This part takes 2.1 kW from seven power modules into a forced-air duct, and closes the windows in a sealed chamber's back plate. Air flows upward. The chamber must stay IP66.

From the sink's centre, in mm, x across and y up:
- Three modules of 122 × 62, 460 W each, at x = 0 and ±175, y = -108; M5 screws at 110 × 50.
- Four modules of 107.5 × 45, 180 W each, at x = ±82 and ±198, y = 108; two M5 screws each, 93 apart across.
- Sixteen M5 screws through the plate: x = 0, ±120, ±240 at y = ±152, and x = ±268 at y = 0, ±100.
- A 3 mm sealing cord in a loop of 558 × 328, corners R12.

The modules carry 0.1 mm of thermal paste. All screws reach 7 mm past the sink's face. The duct is 154.5 deep and runs from x = -293 to 290. A foam strip on its rear wall, 21.5 deep, keeps the air from passing behind the fins. Stay below y = 176. We need 20,000 a year.

Area comes first. I use 72 fins, 1 mm thick, 120 mm high and 340 mm long at 8 mm pitch, which gives 5.9 m². The gaps are 17 times as deep as they are wide, too slender for an extrusion die. Bonded fins would add a joint in the heat's path. So the fins are skived from the solid 6063 block. Its front face is milled after that, because skiving bows the base.

The base is 13 mm thick, which spreads the heat and leaves 4.5 mm under the M5 threads. These are blind, 8.5 mm deep, so no screw hole leaks into the duct.

The cord lies in a groove 5 mm wide and 2.4 mm deep, a 20% squeeze. Two shallow seats, 0.1 mm deep, take up the paste, so the modules' bases lie level with the sealing face. Across that paste a 460 W module loses only about 2 K at 3 W/mK. The sink weighs 14.6 kg.

The model, in build123d:

```python
"""Heat sink. Skived from one block; z = 0 is the face for the back plate, with two finely milled seats for the modules."""

from build123d import *

def grid(columns, rows):
    return [(a, b) for b in rows for a in columns]


def both(*values):
    """Each value on both sides of zero."""
    return sorted({side * v for v in values for side in (-1, 1)})


def row(count, pitch, middle=0):
    return [middle + (k - (count - 1) / 2) * pitch for k in range(count)]


def around(centres, points):
    return [(a + u, b + v) for a, b in centres for u, v in points]


def seen_from(origin, points):
    return [(p[0] - origin[0], p[1] - origin[1], *p[2:]) for p in points]


GROOVE_W = 5
GROOVE_D = 2.4
STAGE_X, SINK_Z, SINK, SINK_BASE = -90, 392, (570, 340), 13
FIN_T, FIN_H, FIN_PITCH, FIN_COUNT = 1, 120, 8, 72
SINK_SEAL, TAP_DEPTH = (558, 328, 12), 8.5
SINK_SCREWS = grid(row(5, 120), both(152)) + grid(both(268), both(0, 100))
HALF_PITCH, BOOST_XS = 280, both(58)
HALF_XS = row(2, HALF_PITCH, STAGE_X)
LEG_AT = grid(row(3, 175, STAGE_X), [284])
LEG_HOLES = grid(both(55), both(25))
BOOST_Z = 500
BOOST_HOLES = grid(both(46.5), [0])
BOOST_AT = around(grid(HALF_XS, [BOOST_Z]), grid(BOOST_XS, [0]))
PASTE_T = 0.1
MODULE_SEATS = {LEG_AT[0][1] - SINK_Z: (510, 70, 25), BOOST_Z - SINK_Z: (524, 68, 25)}  # one paste layer deep
ACROSS = {"x": (Plane.YZ, 1), "y": (Plane.XZ, -1), "z": (Plane.XY, 1)}
CUT = Mode.SUBTRACT


def oblong(width, height, radius=0, at=((0, 0),)):
    with BuildSketch() as sketch:
        with Locations(*at):
            if radius >= min(width, height) / 2:
                SlotOverall(max(width, height), min(width, height), rotation=90 * (height > width))
            elif radius:
                RectangleRounded(width, height, radius)
            else:
                Rectangle(width, height)
    return sketch.sketch


def discs(diameter, at=((0, 0),)):
    with BuildSketch() as sketch:
        with Locations(*at):
            Circle(diameter / 2)
    return sketch.sketch


def grown(size, by):
    """A rounded rectangle's width, height and radius, offset all round."""
    return size[0] + 2 * by, size[1] + 2 * by, size[2] + by


def band(size, width, at=((0, 0),)):
    """A closed strip about a rounded rectangle."""
    with BuildSketch() as sketch:
        add(oblong(*grown(size, width / 2), at))
        add(oblong(*grown(size, -width / 2), at), mode=CUT)
    return sketch.sketch


def pad(sketch, start, end, along="z", draft=0, mode=Mode.ADD):
    """Extrudes a sketch along an axis, narrowing from start by the draft. Sketches across x are in (y, z), across y in (x, z)."""
    plane, way = ACROSS[along]
    with BuildPart() as feature:
        extrude(sketch, amount=abs(end - start), dir=(0, 0, 1), taper=draft)
        if way * (end - start) < 0:
            mirror(about=Plane.XY, mode=Mode.REPLACE)
    add(plane.offset(way * start) * feature.part, mode=mode)


def pocket(sketch, start, end, along="z", draft=0):
    pad(sketch, start, end, along, draft, CUT)


SINK_TAPS = SINK_SCREWS + seen_from((STAGE_X, SINK_Z), around(LEG_AT, LEG_HOLES) + around(BOOST_AT, BOOST_HOLES))
FIN_XS = [(FIN_T - SINK[0]) / 2 + k * FIN_PITCH for k in range(FIN_COUNT)]

with BuildPart() as part:
    pad(oblong(*SINK), 0, -SINK_BASE)
    pocket(band(SINK_SEAL, GROOVE_W), 0, -GROOVE_D)
    for y, seat in MODULE_SEATS.items():
        pocket(oblong(*seat, [(0, y)]), 0, -PASTE_T)
    pocket(discs(5, SINK_TAPS), 0, -TAP_DEPTH)  # M5
    pad(oblong(FIN_T, SINK[1], 0, grid(FIN_XS, [0])), -SINK_BASE, -SINK_BASE - FIN_H)

result = part.part
```
